On each side of a pollination robot's head, a servo tilts a bar with two air nozzles. Design the support for bar and servo. The datum is the tilt axis, which runs along the robot, at the bar's middle.

- Bar: 25 mm square, 110 mm long, tilting 30° each way.
- Front end: a shoulder screw in the bar turns in a flanged plastic bush, 10 mm outside, flange 1 mm thick.
- Rear end: a standard servo drives the bar through a horn. Its case is 40.4 × 20 mm, centred 10.1 mm below the axis. Its ears bear on a face 71 mm behind the datum, with M3 screws 34.85 mm below and 14.65 mm above the axis, 10 mm apart.
- The head's floor lies 106 mm below the axis, with M4 screws from beneath, 40 mm ahead of and behind the datum.
- Torque: up to 2 N m. Humid; 60 a year.

Bush and servo must share one axis, so I want both in one piece. A U does that: a 44 mm wide strip of 3 mm galvanised steel, laser-cut and folded twice, 130 mm high. The zinc saves a coating that would close up the small holes.

The front wall has a 10 mm hole for the bush. Its inner face lies 56.6 mm from the datum, so with the bush's flange the bar keeps 0.6 mm of end play. The rear wall has a 41 × 20.6 mm window, through which the servo goes in from outside until its ears touch.

Three millimetres give the four M3 threads six turns each, so the servo needs no nuts in a place no spanner reaches. In the base, two press-in M4 nuts take screws from under the floor. The whole unit can thus be built on the bench, set on the floor and screwed on from below.

CAD program (CadQuery, mm):

```python
"""Nozzle cradle."""

import cadquery as cq

CLINCH = {4: (5.4, 7.9, 2), 5: (6.4, 8.7, 2)}  # shank, body, height
HEAD_FLOOR_T = 4
PIVOT_UP = 110
CRADLE_W, CRADLE_T, CRADLE_YS, CRADLE_HOLES = 44, 3, (-59.6, 71), 80
PIVOT_BUSH_D = 10
SERVO_HOLES = [(x, y) for x in (-34.85, 14.65) for y in (-5, 5)]


def block(y0, y1, z0, z1, radius):
    """A block across the cradle, with its two lower edges rounded."""
    return (
        cq.Workplane("XY", origin=(0, (y0 + y1) / 2, z0))
        .box(CRADLE_W, y1 - y0, z1 - z0, centered=(True, True, False))
        .edges("|X and <Z")
        .fillet(radius)
    )


(front, rear), floor, top = CRADLE_YS, HEAD_FLOOR_T - PIVOT_UP, 24

# folded sheet: the inner bend radius is the thickness
cradle = block(front, rear, floor, top, 2 * CRADLE_T).cut(
    block(front + CRADLE_T, rear - CRADLE_T, floor + CRADLE_T, top, CRADLE_T)
)

cradle = (
    cradle.copyWorkplane(cq.Workplane("XY", origin=(0, 0, floor + CRADLE_T)))
    .pushPoints([(0, -CRADLE_HOLES / 2), (0, CRADLE_HOLES / 2)])
    .circle(CLINCH[4][0] / 2)
    .cutBlind(-CRADLE_T)
)
cradle = (
    cradle.copyWorkplane(cq.Workplane("XZ", origin=(0, front, 0)))
    .circle(PIVOT_BUSH_D / 2)
    .cutBlind(-CRADLE_T)
)

# inner face of the rear wall, with x up
seat = cq.Plane(origin=(0, rear - CRADLE_T, 0), xDir=(0, 0, 1), normal=(0, -1, 0))
servo_case = cq.Sketch().rect(41, 20.6).vertices().fillet(0.5).reset()  # standard servo case
cradle = (
    cradle.copyWorkplane(cq.Workplane(seat))
    .center(-10.1, 0)
    .placeSketch(servo_case)
    .cutBlind(-CRADLE_T)
)
cradle = (
    cradle.copyWorkplane(cq.Workplane(seat))
    .pushPoints(SERVO_HOLES)
    .circle(3 / 2)  # M3
    .cutBlind(-CRADLE_T)
)

result = cradle
```
